A folding arm on a spraying drone turns between two cheeks. Design the inner one, which lies flat on a beam and a corner block.

Datum: the beam's middle, in the seating plane; x across, y toward the rails.
- Arm pin, 12 mm, at (221, 0); latch post, 8 mm, at (216.1, -66.4). Both end 5 mm outside the seat, under screws with 14 and 9.5 mm heads.
- Block: 8 mm dowels at (194, 4), (194, -21), (158, -21); M6 at (194, -8.5), (176, -21), (166, -8.5).
- Beam: 6 mm dowels at (127.5, -8), (127.5, -23); M5 at x = 114 and 141, y = -8 and -23.
- The open arm points 37 degrees from x toward -y. Its stop screw presses back along that line at (232.3, -61.1), 2.5 mm above the seat.
- From x = 148 to 182 a lug with its screw head stands beyond y = 0.5.
- Load: 6.7 kN in the plane, along the arm.
- Wet, dusty; 6,000 a year.

All the load runs in the plane of the plate, from the arm pin to the dowels. At the pin the plate is 5 mm thick, as the pin's length asks: 6,700 / (12 × 5) = 112 MPa of bearing. That and the repeated load call for 7075-T6, and forging gives the outline and ribs together.

The tongue over block and beam is 7.5 mm thick, so that the dowels bear on more metal. Low ribs run from the pin toward the tongue, the post and the stop edge. A recess in the pin's boss takes the 14 mm screw head.

The rear edge stops at y = -0.5 along the tongue, clear of the lug, and runs back to 24.5 beyond it to surround the pin. The outer edge lies 45.8 mm from the pin, square to the arm, where the stop screw meets it. Sides have 3 degrees of draft. The seat is faced; pin and dowel holes are reamed.

The model, in CadQuery:

```python
"""Cheek D."""

import math
import cadquery as cq

RAIL_X = 165
RAIL_W = 32
PIVOT_X = 221
ARM_ANGLE = 37
CHEEK_T, CHEEK_RIB, CHEEK_EDGE = 5, 2.5, 45.8
TONGUE = -0.5  # rear edge of the cheek; an inner cheek stops short of the block's lug at the rail's end
CHEEK_SCREWS = {"block": (6, [(-194, -8.5), (-176, -21), (-166, -8.5)]), "beam": (5, [(x, y) for x in (-141, -114) for y in (-8, -23)])}
CHEEK_DOWELS = {"block": (8, [(-194, 4), (-194, -21), (-158, -21)]), "beam": (6, [(-127.5, -8), (-127.5, -23)])}
FOLD_PIN_D = 12
POST_D = 8
LEVER_PIVOT = (36, 56)


def tan(degrees):
    return math.tan(math.radians(degrees))


def outline(corners, z=0, inset=0):
    """A wire at height z through corners (x, y), or (x, y, radius) where they are rounded, moved inward by inset."""
    if sum(a[0] * b[1] - a[1] * b[0] for a, b in zip(corners, corners[1:] + corners[:1])) < 0:
        corners = corners[::-1]
    points, turns = [cq.Vector(*c[:2]) for c in corners], []
    for k, p in enumerate(points):
        u, v = (p - points[k - 1]).normalized(), (points[(k + 1) % len(points)] - p).normalized()
        half = u.getAngle(v) / 2
        inward = cq.Vector(-u.y - v.y, u.x + v.x)
        p = p + inward * (inset / (1 + u.dot(v)))
        if len(corners[k]) > 2:
            r = corners[k][2] - math.copysign(1, u.cross(v).z) * inset
            reach = r * math.tan(half)
            turns.append((p - u * reach, p + (v - u).normalized() * (r / math.cos(half) - r), p + v * reach))
        else:
            turns.append((p,))
    wire = cq.Workplane("XY", origin=(0, 0, z)).moveTo(turns[0][-1].x, turns[0][-1].y)
    for turn in turns[1:] + turns[:1]:
        wire = wire.lineTo(turn[0].x, turn[0].y)
        if len(turn) == 3:
            wire = wire.threePointArc((turn[1].x, turn[1].y), (turn[2].x, turn[2].y))
    return wire.wire()


def prism(corners, z0, z1, draft):
    """The outline, as given at z0, raised to z1; with draft it narrows toward z1, with negative draft it widens."""
    return outline(corners, z1, (z1 - z0) * tan(draft)).extrude(z0 - z1, taper=-draft)


def cone(d, z0, z1, draft, at):
    """A round boss, d across at z0; with draft it narrows toward z1, with negative draft it widens."""
    h = z1 - z0
    return cq.Workplane(obj=cq.Solid.makeCone(d / 2, d / 2 - h * tan(draft), h, cq.Vector(*at, z0)))


LEFT_HINGE = cq.Location((-PIVOT_X, 0, 0), (0, 0, 1), 180 + ARM_ANGLE)
TONGUE_T = CHEEK_T + CHEEK_RIB
LUG_SIDE = RAIL_X + RAIL_W / 2 + 1


def in_beam(x, y, *radius):
    """A point of the left hinge, in the plane of the beam's flange."""
    return (*(LEFT_HINGE * cq.Location((x, y, 0))).toTuple()[0][:2], *radius)


CHEEK_REAMED = [(FOLD_PIN_D, [in_beam(0, 0)]), (POST_D, [in_beam(*LEVER_PIVOT)]), *CHEEK_DOWELS.values()]
CHEEK_DRILLED = [(size + 0.5, places) for size, places in CHEEK_SCREWS.values()]

side = -LUG_SIDE - 1
edge = [(-107, TONGUE, 3), (-107, -31, 3), (-200, -31, 6), (-203, -73, 8), (-220, -81, 8), in_beam(CHEEK_EDGE, 48), in_beam(CHEEK_EDGE, 0, 12),
        in_beam(29, -27, 6), in_beam(-2, -29, 6), (side, 24.5, 3), (side, TONGUE, 6)]
pivot = in_beam(0, 0)

cheek = prism(edge, 0, TONGUE_T, 3)
cheek = cheek.cut(prism([(-203, 40), (-203, -27, 6), (-185, -45), (-185, -100), (-300, -100), (-300, 40)], CHEEK_T, TONGUE_T + 1, -30))  # the tongue stays thick
cheek = cheek.union(cone(25, CHEEK_T, TONGUE_T, 10, pivot))
for a, b in (((0, 0), (34, -8)), ((0, 0), (24, 34)), ((0, 0), (-3, -23)), ((0, 0), (-22, -4)), ((0, 0), (-11, 18)), ((38, -4), (38, 38)), ((30, 41), (-4, 28))):
    a, b = cq.Vector(*in_beam(*a), CHEEK_T), cq.Vector(*in_beam(*b), CHEEK_T)
    rib = cq.Sketch().rect((b - a).Length, 3.6).vertices().fillet(1.5)
    middle = cq.Plane(origin=(a + b) * 0.5, xDir=b - a, normal=(0, 0, 1))
    cheek = cheek.union(cq.Workplane(middle).placeSketch(rib).extrude(CHEEK_RIB - 0.5, taper=10))
cheek = cheek.cut(cone(16, CHEEK_T, TONGUE_T, -10, pivot))  # seat of the pivot screw

for d, places in CHEEK_REAMED + CHEEK_DRILLED:
    cheek = cheek.cut(cq.Workplane("XY").pushPoints(places).circle(d / 2).extrude(TONGUE_T))

result = cheek.mirror("YZ")
```
